One half of a turnbuckle that holds 4.4 kN in a prosthetic ankle, this left-hand screw runs in a greased bronze nut with a 12 × 1.5 trapezoidal thread, 10.5 mm minor and 12.05 mm root diameter. Heights are from its seat, a Ø11.6 aluminium hub with an Ø8.5 hole, round which a loose washer of Ø11.8 bore must be held down: an eye's M8 × 1 shank enters from below, threaded from 7 to 16.5 mm, and is drawn up to 10 kN with 15 N m while this screw is held from its far end. The nut's end stands at 13.75 mm when the strut is longest and at 2.5 when shortest, where another screw's tip comes down to 26 mm; 1,500 are needed a year, for 3 million strides.

Length is caught between two limits. At 24 mm the screw stays 10.25 deep in the nut at full extension, over five turns of thread, and keeps 2 mm from the other screw at the short end.

It is turned from 420 stainless bar tempered to 800 MPa, and its crests are ground to 11.97. The root is 10.2, so 1.1 mm of wall remains round the M8 thread. Below the lead thread a Ø10.1 neck, the weakest section, bears 10,000 / 29.9 = 335 MPa of preload and gives the threading tool room to run out.

The Ø12.97 head overlaps the washer's bore by about 0.5 mm a side and tapers into the neck at 45°.

M8 × 1 is tapped 18 mm deep, 1.5 past the shank's end. Beyond it a 6 mm hexagon socket, open at the tip, holds the screw while the eye is tightened, so the outside needs no flats.

The part in build123d (millimetres):

```python
"""Lower screw."""

from math import radians, tan
from build123d import *

EYE_DISTANCE = 96
SHORTEST, LONGEST = 84, 106.5  # 22.5 of stroke is 33 degrees at the ankle on a lever of 40
CLOSE_FIT = 0.03  # comes off the diameter of the head and of the thread's crests
EDGE = 0.3  # lead-in chamfers
HEAD_TOP = 11
SHOULDER = 11.5
SHANK_D, SHANK_PITCH, SHANK_L = 8, 1, 19  # M8 x 1
THREAD_D, PITCH, FLANK = 12, 1.5, 15
CREST_D = THREAD_D - CLOSE_FIT  # ground to +-0.004 after threading
ROOT_D = 10.2
ROOT_W = 0.54  # at the bottom of each groove; it leaves 0.08 of backlash
UPPER_SCREW_L, TIP_CHAMFER = 30.5, 0.5  # the other screw, from its own seat; five turns or more of each thread carry the stance, at 35 MPa or less
TIP_GAP = 2  # between the screws at the short stop; they still clear if the foot end is a turn too deep
SCREW_HEAD_D = 13
SCREW_NECK_D = 10.1
SCREW_NECK_L = 4.8
LOWER_HEAD_L, BREAK = 0.6, 0.1
SCREW_BORE_D, TAP_RUN = SHANK_D - SHANK_PITCH, 1.5 * SHANK_PITCH  # the tap runs so far past the shank, and the drill so far past the tap
SOCKET_AF, SOCKET_PILOT_D = 6, 6.1  # for a 6 mm hexagon key
CAP_H = 13.5
CAP_WEB = 2
COLLAR_WEB = 1.5
WASHER_T = 1
LOWER_EYE_Z = HEAD_TOP
UPPER_EYE_Z = LOWER_EYE_Z + EYE_DISTANCE
CAP_Z = UPPER_EYE_Z - SHOULDER - CAP_H
COLLAR_Z = LOWER_EYE_Z + SHOULDER
WASHER_Z = COLLAR_Z + COLLAR_WEB
LOWER_SCREW_Z = WASHER_Z + WASHER_T
UPPER_SCREW_Z = CAP_Z + CAP_H - CAP_WEB
STROKE = (SHORTEST - EYE_DISTANCE, LONGEST - EYE_DISTANCE)
LOWER_SCREW_L = UPPER_SCREW_Z - LOWER_SCREW_Z + STROKE[0] - TIP_GAP - UPPER_SCREW_L
UP = (Align.CENTER, Align.CENTER, Align.MIN)
DOWN = (Align.CENTER, Align.CENTER, Align.MAX)


def outline(points, plane=Plane.XY):
    """A face through corners (u, v), or (u, v, radius) where they are rounded."""
    with BuildSketch(plane) as face:
        Polygon(*[p[:2] for p in points], align=None)
        for p in points:
            if len(p) > 2:
                fillet(face.vertices().sort_by_distance((*p[:2], 0))[0], p[2])
    return face.sketch


def drilled(d, start, depth):
    """Half the section of a hole that is drilled up along Z, with the drill's point."""
    return outline([(0, start), (d / 2, start), (d / 2, start + depth), (0, start + depth + d / 2 / tan(radians(59)))], Plane.XZ)


def thread_turn(root_d, open_d, left):
    """One turn of the trapezoidal groove, which starts on +X at z = 0."""
    half = ROOT_W / 2 + abs(open_d - root_d) / 2 * tan(radians(FLANK))
    section = outline([(root_d / 2, -ROOT_W / 2), (open_d / 2, -half), (open_d / 2, half), (root_d / 2, ROOT_W / 2)], Plane.XZ)
    with BuildPart() as turn:
        with BuildLine():
            Helix(PITCH, PITCH, THREAD_D / 2, lefthand=left)
        sweep(section, is_frenet=True)
    return turn.part


def leads(phase, low, high):
    """Where the turns start that cut a thread from low to high."""
    first = low - 1.5 * PITCH + (phase - low + 1.5 * PITCH) % PITCH
    return [first + k * PITCH for k in range(int((high + PITCH / 2 - first) / PITCH) + 1)]


HEAD_SEAT_R, SCREW_NECK_R = (SCREW_HEAD_D - CLOSE_FIT) / 2, SCREW_NECK_D / 2
THREAD_RISE = (CREST_D - SCREW_NECK_D) / 2
RUN_OUT = SCREW_NECK_L - PITCH  # the neck takes the thread's run-out
PLAIN_HEAD = [(HEAD_SEAT_R - BREAK, 0), (HEAD_SEAT_R, BREAK), (HEAD_SEAT_R, LOWER_HEAD_L), (SCREW_NECK_R, LOWER_HEAD_L + HEAD_SEAT_R - SCREW_NECK_R, 0.4)]
UPPER_TAP_L, LOWER_TAP_L = (SHANK_L - grip + TAP_RUN for grip in (CAP_WEB, COLLAR_WEB + WASHER_T))


def thread_profile(length):
    return [(SCREW_NECK_R, SCREW_NECK_L), (CREST_D / 2, SCREW_NECK_L + THREAD_RISE), (CREST_D / 2, length - TIP_CHAMFER), (SCREW_NECK_R, length)]


length = LOWER_SCREW_L
head = PLAIN_HEAD
tapped = LOWER_TAP_L
left = True

with BuildPart() as screw:
    revolve(outline([(0, RUN_OUT), (SCREW_NECK_R, RUN_OUT), *thread_profile(length), (0, length)], Plane.XZ), Axis.Z)
    turn = thread_turn(ROOT_D, THREAD_D + 0.4, left)
    for z in leads(0, SCREW_NECK_L, length):
        add(turn.moved(Pos(0, 0, z)), mode=Mode.SUBTRACT)
    revolve(outline([(0, 0), *head, (SCREW_NECK_R, RUN_OUT), (0, RUN_OUT)], Plane.XZ), Axis.Z)
    revolve(drilled(SCREW_BORE_D, 0, tapped + TAP_RUN), Axis.Z, mode=Mode.SUBTRACT)
    Cylinder(SHANK_D / 2, tapped, align=UP, mode=Mode.SUBTRACT)
    Cone(SHANK_D / 2 + EDGE, SHANK_D / 2, EDGE, align=UP, mode=Mode.SUBTRACT)
    with BuildSketch(Plane.XY.offset(tapped + TAP_RUN)):
        RegularPolygon(SOCKET_AF / 2, 6, major_radius=False)
        Circle(SOCKET_PILOT_D / 2)
    extrude(amount=length - tapped - TAP_RUN, mode=Mode.SUBTRACT)
    with Locations((0, 0, length)):
        Cone(SOCKET_PILOT_D / 2, SOCKET_PILOT_D / 2 + 2 * EDGE, 2 * EDGE, align=DOWN, mode=Mode.SUBTRACT)

result = screw.part
```
